A two-part toggle holds a circuit breaker closed. Its lower half is a pair of equal links, one on each side of a 7.94 mm latch at the foot and a 7.94 mm upper link at the knee. Design that link; we use 2,000 a year.

Foot and knee pins are 34 mm apart, 9.94 and 9.97 mm in diameter, and turn in the link. At the foot there is 5.06 mm of width for each link between the latch and the pin's head or clip.

The link also sets how far the toggle goes over centre, which must be 2.7 mm at the knee. It does so by landing on a buffered steel tube, 26.94 mm across. When the toggle is set, the tube's centre is 24 mm from the foot along the line of the pins, and 23.47 mm to the side.

Estimated loads, to be tested: 14 kN on the tube at each closing, shared by two links, and 6.9 kN along the toggle at a fault's peak. Greased, indoors.

The link's edge is a working surface here, because its distance from the pins decides where the knee stops. The tube leaves 23.47 − 13.47 = 10 mm from the pin line to that edge. An error on it grows by 34/24 at the knee, so 0.1 mm becomes 0.14 mm of a 2.7 mm setting. I therefore mill the edge.

With 10 mm on both sides the link is a plain straight bar with round ends, 20 mm wide and 54 mm long, and fits either way round. Its thickness of 4.76 mm leaves 0.15 mm of play on each face.

Landing is the hardest load. With 7 kN at 24 mm of a 34 mm span, the moment is 49 N m and the stress about 156 MPa. Along the toggle, 3.45 kN presses on the 10 × 4.76 mm of an eye with 72 MPa.

The material is 42CrMo4, hardened, since the pins turn directly in the 10 mm eyes and the edge is struck at every closing.

The model, in build123d:

```python
"""Lower toggle link."""

import math
from build123d import *

def polar(radius, angle):
    return Vector(radius, 0).rotate(Axis.Z, angle)


def heading(way):
    return math.degrees(math.atan2(way.Y, way.X))


LINK_T = 4.76
ZERO = Vector(0, 0)
FOOT_X = 538
PIN_D = 10
EYE_R = 10
LOWER_LINK = 34


def side(x=0):
    return Plane.YZ.offset(x)


def discs(plane, d, *centres):
    with BuildSketch(plane) as sketch:
        with Locations(*(centres or [ZERO])):
            Circle(d / 2)
    return sketch.sketch


def belt(plane, *wheels):
    """The outline that runs anticlockwise round these (centre, radius); a negative radius is a hollow, 0 a corner."""
    wheels, runs = [(Vector(centre), r) for centre, r in wheels], []
    for (a, ra), (b, rb) in zip(wheels, wheels[1:] + wheels[:1]):
        out = heading(b - a) - math.degrees(math.acos((ra - rb) / (b - a).length))
        runs.append((a + polar(ra, out), b + polar(rb, out)))
    with BuildSketch(plane) as sketch:
        with BuildLine():
            for (start, end), (onward, _) in zip(runs, runs[1:] + runs[:1]):
                Line(start, end)
                if (onward - end).length > 1e-6:
                    TangentArc(end, onward, tangent=(end - start).normalized())
        make_face()
    return sketch.sketch


def pierce(sketch):
    extrude(sketch, 2 * FOOT_X, both=True, mode=Mode.SUBTRACT)


def flat_piece(shape, thick, *holes):
    """Plate of that outline, from x = 0; holes are (diameter, centre, centre, ...)."""
    with BuildPart() as part:
        extrude(shape, thick)
        for d, *centres in holes:
            pierce(discs(side(), d, *centres))
    return part.part


long = LOWER_LINK
thick = LINK_T
r = EYE_R

result = flat_piece(belt(side(), (ZERO, r), ((long, 0), r)), thick, (PIN_D, ZERO, (long, 0)))
```
